- Holds the outer ring of the ball bearing that supports one side of a robot's wrist.
- Datum: the outer face of the forearm's cheek; inward is negative.
- Cheek: 80 H7 bore, 14 mm deep, and six M4 threads, 8.5 mm deep, on a 90 mm circle.
- A lip seal fills that bore from −14 to −6 mm.
- Bearing: 40 × 52 × 7 mm, from −6 to +1 mm. A reducer on the far side already locates the wrist endways, so this bearing must be free to shift.
- The wrist's 38 mm hollow stub turns through the middle and ends at +9 mm.
- A belt runs past beyond +18 mm.
- Radial load from the tool up to 480 N: 200 N held 210 mm to the side of the wrist's middle, on two bearings 110 mm apart.
- Coolant is kept out by a cover; 300 a year.

The bearing's seat must run true to the bore in the cheek. Spigot and seat are therefore turned in one piece from hollow 6061-T6 bar, then drilled and anodised. The load is light: 480 N / (52 × 7 mm) = 1.3 MPa on the seat.

The 79.97 mm spigot goes 6 mm into the cheek, up to the seal. The 52 mm seat is 7.5 mm deep for a 7 mm bearing, so the outer ring can shift by 0.5 mm and does not fight the reducer.

A lip with a 48 mm bore keeps the ring in and clears the turning stub by 5 mm. The flange is 100 mm across and 6 mm thick, with six 4.5 mm holes. With 4 mm screw heads it ends at +10 mm, well short of the belt.

The part in FreeCAD (millimetres):

```python
"""Bearing cap."""

import math
import FreeCAD as App
import Part
from FreeCAD import Vector


def polar(r, angle):
    return r * math.cos(math.radians(angle)), r * math.sin(math.radians(angle))


def ring_of(d, count, start=0):
    return [polar(d / 2, start + 360 * k / count) for k in range(count)]


def around(items):
    return zip(items[-1:] + items, items, items[1:] + items[:1])


CLEARANCE = {3: 3.4, 4: 4.5, 5: 5.5, 6: 6.6, 8: 9, 10: 11, 12: 13.5, 16: 18}  # ISO 273, medium, except M16, which has 17.5 there
LEAD_IN = 0.5  # chamfer on bores, spigots and shaft ends
SLIP = 0.03  # a spigot is this much under its H7 bore
SIDE = 58
TRUNNION = dict(journal=52)
WRIST_BEARING = (40, 52, 7)
WRIST_SEAL = (65, 80, 8)
BEARING_CAP = dict(spigot=WRIST_SEAL[1], d=100, thick=6, play=0.5, holes=ring_of(90, 6))  # the reducer locates the wrist, and this bearing floats


def spun(profile):
    """A solid of revolution about z from points (diameter, z)."""
    points = [Vector(d / 2, 0, z) for d, z in profile]
    face = Part.Face(Part.makePolygon(points + points[:1]))
    return face.revolve(Vector(0, 0, 0), Vector(0, 0, 1), 360)


def turned(profile, edge=LEAD_IN):
    """A turned piece: its profile runs up the outside and down the bore; square outside corners get a lead-in."""
    points = []
    for a, b, c in around(profile):
        u = Vector((b[0] - a[0]) / 2, b[1] - a[1], 0).normalize()
        v = Vector((c[0] - b[0]) / 2, c[1] - b[1], 0).normalize()
        square = b[0] > 0 and u.cross(v).z > 0.999
        if square:
            points += [(b[0] - 2 * edge * u.x, b[1] - edge * u.y), (b[0] + 2 * edge * v.x, b[1] + edge * v.y)]
        else:
            points.append(b)
    return spun(points)


def cleared(shape, at, screw, depth):
    """Clearance holes right through."""
    holes = [Part.makeCylinder(CLEARANCE[screw] / 2, depth + 1, Vector(x, y, -0.5)) for x, y in at]
    return shape.cut(holes)


(_, seat, wide), thick, start = WRIST_BEARING, BEARING_CAP["thick"], TRUNNION["journal"] - SIDE
floor = start + wide + BEARING_CAP["play"]
spigot = BEARING_CAP["spigot"] - SLIP

cap = turned([
    (seat, start),
    (spigot, start),
    (spigot, 0),
    (BEARING_CAP["d"], 0),
    (BEARING_CAP["d"], thick),
    (seat - 4, thick),
    (seat - 4, floor),
    (seat, floor),
])
cap = cleared(cap, BEARING_CAP["holes"], 4, thick)

result = cap
Part.show(result)
```
